The end of a prosthetic thumb needs a gripping skin that looks like a thumb and hides two screws. Datum: the end of the thumb's metal tube; x to the tip, z to the palm.

- Behind x = 0 lies the tube, 15 mm wide, z = -12.6 to 5.4, corners R 6 at the back and R 2.5 at the palm. It can be covered back to x = -21.
- Ahead lies a rigid nylon tip, 39 mm long. It is 17 mm wide and 20 mm deep at x = 15, and tapers to about 13 x 8 mm near its end.
- The screws lie in ways that are open to the sides, the palm and the tip; dirt must stay out of them.
- The thumb presses with up to 13 N.
- It must come off for service without tools.
- Sweat, dust, rain. 150 a year.

One closed silicone cap does it. It has no opening but its rear end, so the screws' ways are shut by plain skin, and it peels off when they are needed.

It follows the nylon tip with a 1 mm wall, thin enough that the grip feels firm. Round the nail, where the back slopes, the wall is about 0.8 mm. Behind the tip it runs 19 mm back over the tube. There the inside is 0.25 mm a side smaller than the metal, and that stretch holds it on. The wall over the tube is thicker, about 2 mm at the sides and nearly 3 mm at the back, because the outside carries the thumb's shape on over a slimmer tube.

It is pressed round a core and peeled off it, so the inside may follow the tapering tip freely. A nail, 11 x 14 mm, a bead round the thumb and a seam line along each side stand proud, the nail by 0.28 mm and the others by 0.35 mm. They are cut in the mould and cost nothing per piece.

The model, in CadQuery:

```python
"""Thumb cover."""

import math
import cadquery as cq

DIGIT_W = 15
PALM_Z, BACK_Z = 5.4, -12.6
PALM_R, BACK_R = 2.5, 6
SKIN_T = 0.9
STRETCH = 0.25  # a side, where silicone grips
THUMB_COVER_FROM, THUMB_BEAD_X, THUMB_SEAM_Z = -19, 9.5, -3.2
THUMB_NAIL, THUMB_NAIL_SIZE = cq.Plane((29, 0, -7.3), (0, 1, 0), (0.6, 0, -0.8)), (5.5, 7)
THUMB_TIP = [(-19, 0, -3.6, 9.3, 10.5, 11.6, 4.4), (-6, 0, -3.6, 9.2, 10.5, 11.3, 4.4), (6, 0, -3.6, 9.2, 10.7, 11.2, 4.2), (15, 0, -3.6, 9.5, 11.2, 11.2, 3.4),
             (23, 0, -1.8, 9.2, 10.4, 10, 3), (31, 0, 1.6, 8.6, 8, 7.4, 3), (37, 0, 3.8, 7.4, 5, 4.8, 2.8), (40, 0, 4.8, 4.4, 2, 2, 2.4)]


def block(x0, x1, y0, y1, z0, z1):
    return cq.Workplane("XY", origin=(x0, y0, z0)).box(x1 - x0, y1 - y0, z1 - z0, centered=False)


def ring(x, y, z, half, up, down, n):
    """One section of a sculpted body; n is 2 for an ellipse and more for a fuller shape."""
    points = []
    for k in range(24):
        c, s = math.cos(k * math.pi / 12), math.sin(k * math.pi / 12)
        r = (abs(c) ** n + abs(s) ** n) ** (-1 / n)
        points.append(cq.Vector(x, y + half * r * c, z + (up if s > 0 else down) * r * s))
    curve = cq.Edge.makeSpline(points[18:] + points[:18], periodic=True, parameters=list(range(25)))
    return cq.Wire.assembleEdges([curve])


def grown(rows, by):
    """The rows with a layer added all round."""
    return [(*r[:3], r[3] + by, r[4] + by, r[5] + by, *r[6:]) for r in rows]


def lining(rows, wall):
    """The rows of the room inside a wall that closes the far end too."""
    tip = rows[-1][0]
    return [(r[0] - wall * max(0, 1 - (tip - r[0]) / (8 * wall)), *r[1:]) for r in grown(rows, -wall)]


def body(rows):
    """A smooth solid through the rows; one more between each two keeps the loft from bulging."""
    padded = [[2 * a - b for a, b in zip(rows[0], rows[1])], *rows, [2 * a - b for a, b in zip(rows[-1], rows[-2])]]
    between = [[(9 * (b + c) - a - d) / 16 for a, b, c, d in zip(*padded[k:k + 4])] for k in range(len(rows) - 1)]
    sections = [ring(*r) for pair in zip(rows, between) for r in pair] + [ring(*rows[-1])]
    return cq.Workplane(obj=cq.Solid.makeLoft(sections))


def digit(x0, x1, more=0):
    half, top, bottom = DIGIT_W / 2 + more, PALM_Z + more, BACK_Z - more
    return (
        block(x0, x1, -half, half, bottom, top)
        .edges("|X").edges("<Z").fillet(BACK_R + more)
        .edges("|X").edges(">Z").fillet(PALM_R + more)
    )


def thumb_core():
    return body(lining(THUMB_TIP, SKIN_T + 0.1)).intersect(block(0, 60, -30, 30, -30, 30))


# a bead round it, a seam along each side, and the nail
raised = (
    cq.Workplane("YZ", origin=(THUMB_BEAD_X, 0, 0)).circle(20).extrude(0.6, both=True)
    .union(block(THUMB_COVER_FROM + 1, THUMB_BEAD_X, -DIGIT_W, DIGIT_W, THUMB_SEAM_Z - 0.3, THUMB_SEAM_Z + 0.3))
    .union(cq.Workplane(THUMB_NAIL).ellipse(*THUMB_NAIL_SIZE).extrude(3, both=True))
)

result = (
    body(grown(THUMB_TIP, 0.35))
    .intersect(raised)
    .union(body(THUMB_TIP))
    .cut(thumb_core())
    .cut(digit(THUMB_COVER_FROM, 0, -STRETCH))
)
```
